The piston rod of a small hydraulic damper has to be hinged to the head of a prosthetic knee. Your part is the end fitting between them.

All heights are from the hinge pin's axis. The pin is Ø8 and sits in a fork 10.6 mm wide. It turns in a wrapped bush, 8 × 10 × 10 long, pressed into your part. The rod comes from below: its shoulder is 13.1 mm under the axis, with an M7 × 0.75 thread 7 mm long above that. The damper's wiper ends 14.1 mm under the axis and must not be touched. A drum's surface lies 17 mm from the pin's axis on the other side, and the frame's wall is 15 mm in front.

The rod pulls with up to 5.7 kN, and the joint swings through 120° when the knee bends fully. Some damp reaches it. 300 a year, please.

Pull through a short neck sets the material: 42CrMo4, nickel-plated against damp. The blank is turned, then two flats are milled 10 mm apart. They give 0.3 mm a side in the fork and a hold for a spanner.

The neck is Ø10 round the M7 thread, which leaves π/4 × (10² − 7²) = 40 mm². At 5.7 kN that is 143 N/mm². It widens through a cone to a Ø16 head, which leaves up to 3 mm of steel on each side of the Ø10 bush seat. The bush itself sees 5700 / (8 × 10) = 71 N/mm².

The foot stands on the rod's shoulder, 1 mm clear of the wiper. The thread is cut right through to the cross bore, so the tap has a free run-out. A small chamfer on one side of the bore leads the bush in.

CAD program (FreeCAD, mm):

```python
"""Rod eye. z runs up the rod from the damper's lower pivot; the hinge pin's axis lies along x at z = DAMPER_L, 164.9."""

import math
import FreeCAD as App
import Part
from FreeCAD import Vector

KNEE_Y, KNEE_Z = 1, 243.5
PIVOT_Y, PIVOT_Z = 1.5, 53  # lower pivot of the damper
CRANK = (18, -26.5)  # upper trunnion, from the knee axis
DAMPER_RUN = (KNEE_Y + CRANK[0] - PIVOT_Y, KNEE_Z + CRANK[1] - PIVOT_Z)
DAMPER_L = math.hypot(*DAMPER_RUN)
LEAD_IN = 0.4  # chamfer of bores and shaft ends
BUSH_D = 10
ROD_THREAD = 7
ROD_EYE_FOOT = 151.8
ROD_EYE_NECK_D = 10
ROD_EYE_HEAD = 158
ROD_EYE_D = 16
ROD_EYE_W = 10
ROD_EYE_TOP = 172.5


def rod_along(start, end, d):
    """A cylinder from one point to another."""
    run = Vector(*end) - Vector(*start)
    return Part.makeCylinder(d / 2, run.Length, Vector(*start), run)


def lead_in(mouth, inward, d, size=LEAD_IN):
    """A 45 degree chamfer at the mouth of a bore."""
    return Part.makeCone(d / 2 + size, d / 2 - size, 2 * size, Vector(*mouth), Vector(*inward))


def turned(profile):
    """A solid of revolution from (radius, place along the axis) corners."""
    points = [Vector(r, 0, z) for r, z in profile]
    face = Part.Face(Part.makePolygon(points + points[:1]))
    return face.revolve(Vector(0, 0, 0), Vector(0, 0, 1), 360)


def flats(af, low, high, count):
    """What a mill takes off for spanner flats."""
    block = Part.makeBox(10, 30, high - low, Vector(af / 2, -15, low))
    return [block.rotated(Vector(0, 0, 0), Vector(0, 0, 1), 360 * k / count) for k in range(count)]


ROD_EYE_OUTSIDE = [(ROD_EYE_NECK_D / 2 - LEAD_IN, ROD_EYE_FOOT), (ROD_EYE_NECK_D / 2, ROD_EYE_FOOT + LEAD_IN), (ROD_EYE_NECK_D / 2, ROD_EYE_HEAD - 1), (ROD_EYE_D / 2, ROD_EYE_HEAD + 2),
                   (ROD_EYE_D / 2, ROD_EYE_TOP - 3), (ROD_EYE_D / 2 - 3, ROD_EYE_TOP)]

eye = turned([(0, ROD_EYE_FOOT), *ROD_EYE_OUTSIDE, (0, ROD_EYE_TOP)])
eye = eye.cut(flats(ROD_EYE_W, ROD_EYE_HEAD - 1, ROD_EYE_TOP, 2))
eye = eye.cut(rod_along((0, 0, ROD_EYE_FOOT), (0, 0, DAMPER_L), ROD_THREAD))
eye = eye.cut(rod_along((-ROD_EYE_W, 0, DAMPER_L), (ROD_EYE_W, 0, DAMPER_L), BUSH_D))
eye = eye.cut(lead_in((ROD_EYE_W / 2, 0, DAMPER_L), (-1, 0, 0), BUSH_D, 0.3))

result = eye.removeSplitter()
Part.show(result)
```
